- This is the backbone of the heat shield in a vacuum furnace's door. An air cylinder moves it 100 mm along the door's axis.
- Centre: an M16 stud with a 24.9 mm shoulder behind, and a nut in front.
- Front: a sheet rim of outer radius 487 mm, and eight M6 pins that hold four foil discs. Six pins are at radius 380, every 60° from the horizontal; two are at radius 70, left and right.
- Sight line: 30 mm across, 145 mm right of the axis and 55 below, seen by the operator.
- Guides: four bushes on fixed rods at radius 512, at top, bottom and sides. Each is 32 mm across, with grooves 4.3 wide that leave flats 26 apart.
- The finished shield weighs about 40 kg, carried by the side bushes.
- It works in vacuum behind the foils, and grows outward as it warms: allow 1.5%, which is 7.7 mm at the bushes.
- 12 a year.

Four foils stand between this plate and the heat, so stainless 304 will do where molybdenum would cost far more. It also welds to the rim.

A flat disc of 4 mm, radius 487, carries everything. That thickness gives the M6 pins four turns of thread and fits the bushes' grooves with 0.3 mm of play. The laser cuts the outline and the openings in one go; the pins' threads follow after welding.

Four ears, 120 mm wide, reach out to radius 528. Each has a radial slot of 26.3 mm, open outward, so a bush goes in from outside. Each slot guides only across its length, and together the four centre the plate. If one ear took the whole weight, at the far end of the bush's flat, a prong would see 400 × 33.3 / 1460 = 9 MPa at its root.

The slots have straight sides and a square end at radius 488, with corner radii of 5 mm. At the full growth of 7.7 mm, each bush still stands 0.3 mm off the slot's end. A round end at radius 491 would meet the bushes' corners after 0.65 mm of growth, at some 75 K of warming, and the plate would jam on its guides.

Heat sets the ears' width: 1.5% means some 800 °C, where 304 bears only about 10 MPa for long without creeping. Growth shortens the lever to 26 mm, and the prongs, 46.8 mm wide, see 400 × 26 / 1460 = 7 MPa in the same worst case. Ears 56 mm wide would do cold, but hot their prongs would see 400 × 26 / 147 = 71 MPa.

The model, in build123d:

```python
"""Shield carrier."""

import math
from build123d import *

PLATE_T = 4
DOOR_PIN_R = 380
GROWTH = 0.015
DOOR_SHIELD_R = 487
SIGHT = (145, -55)
SIGHT_D = 30
GUIDE_R = 512
GUIDE_BUSH, GUIDE_FLATS, GUIDE_FORK, GUIDE_PLAY = (32, 20), 26, 120, 0.3  # each bush floats on its flats in a radial fork of the carrier, wide enough not to creep
CUT = Mode.SUBTRACT


def polar(r, angle):
    return r * math.cos(math.radians(angle)), r * math.sin(math.radians(angle))


def circle(d, n, start=None):
    """Places on a bolt circle; they straddle the axes unless a start angle is given."""
    return [polar(d / 2, (180 / n if start is None else start) + 360 * k / n) for k in range(n)]


GUIDES = circle(2 * GUIDE_R, 4, 0)
DOOR_MIDDLE = circle(140, 2, 0)
DOOR_PINS = circle(2 * DOOR_PIN_R, 6, 0) + DOOR_MIDDLE

with BuildPart() as carrier:
    with BuildSketch(Plane.XZ):
        Circle(DOOR_SHIELD_R)
        with PolarLocations(GUIDE_R + GUIDE_BUSH[0] / 2, len(GUIDES)):
            RectangleRounded(GUIDE_FORK, GUIDE_FORK, 8, align=(Align.MAX, Align.CENTER))
            RectangleRounded(2 * (GUIDE_BUSH[0] + math.ceil(GROWTH * GUIDE_R)), GUIDE_FLATS + GUIDE_PLAY, 5, mode=CUT)  # a round end would stop the bush's corners
        with Locations(*DOOR_PINS):
            Circle(3, mode=CUT)
        with Locations(SIGHT):
            Circle(SIGHT_D / 2, mode=CUT)
        Circle(8.25, mode=CUT)
    extrude(amount=PLATE_T)

result = carrier.part
```
